Four 5 mm leads pass through the hollow roll drive of a robot's forearm, each with a plug of 10 × 14 mm in section that is threaded through after the others. They need a liner that turns with the output shaft. Count backwards from the floor inside that shaft: a 28 mm hole runs through to 8.5 mm, screw heads leave 50 mm free on the floor, the gearbox and its pulley leave a 29 mm bore from 10.5 to 71 mm, most of which spins at up to 4,500 rpm, and a lip seal for a 28 mm shaft sits in the housing from 80 to 87 mm, with the housing's wall ending at 91 mm. The liner enters the seal from the front, at assembly; 300 are needed a year.

Shaft hole and seal both call for 28 mm outside, which leaves 0.5 mm all round inside the fast gearbox bore. So the tube must run true, and I turn it from C45 bar and grind the seal's land and the press seat.

The bore is 23 mm. A plug of 10 × 14 mm still passes beside three leads, and the wall is 2.5 mm.

The front 8.5 mm is 0.04 mm over the hole and is pressed in. A flange 32 mm across and 3 mm thick stops on the shaft's floor, so the tube can't creep back, and it stays well inside the screw heads.

The tube ends 93 mm back, 6 mm past the seal. Its end is a 20° ramp, 1.4 mm deep, that opens the lip gently on the way in. The edges are broken by 0.5 mm.

The model, in OpenSCAD:

```openscad
// Roll tube, along z, which points to the front; the floor inside the shaft is at z = 191.

$fn = 96;

LIP_LEAD = 20;  // degrees, of a shaft's ramp for a lip seal
// a pressed shaft is this much over its hole; a small ball bearing, which keeps its play
TIGHT = 0.03;
SNUG = 0.01;

REDUCER_OUT_AT = 21;  // the output face, over the flange's seat
TUBE_SEAL = [28, 40, 7];
MOTOR_4_X = 100;
ROLL_SEAT_X = 159.5;
ROLL_OUT_X = ROLL_SEAT_X + REDUCER_OUT_AT;
ROLL_FLOOR_X = ROLL_OUT_X + 10.5;

start = MOTOR_4_X - 2;
end = ROLL_FLOOR_X + 3;
shaft_end = ROLL_OUT_X + 2;
shaft_r = TUBE_SEAL[0] / 2;
press_r = (TUBE_SEAL[0] + TIGHT + SNUG) / 2;
head_r = 32 / 2;
bore_r = 23 / 2;
edge = 0.5;
ramp = 1.4;  // depth of the outer edge that leads a lip seal on

// (radius, z) along the outside, from start to end
outside = [
    [shaft_r - ramp, start],
    [shaft_r, start + ramp / tan(LIP_LEAD)],
    [shaft_r, shaft_end],
    [press_r, shaft_end],
    [press_r, ROLL_FLOOR_X],
    [head_r - edge, ROLL_FLOOR_X],
    [head_r, ROLL_FLOOR_X + edge],
    [head_r, end - edge],
    [head_r - edge, end]
];

// (radius, z) along the inside, from end back to start
inside = [
    [bore_r + edge, end],
    [bore_r, end - edge],
    [bore_r, start + edge],
    [bore_r + edge, start]
];

rotate_extrude()
    polygon(concat(outside, inside));
```
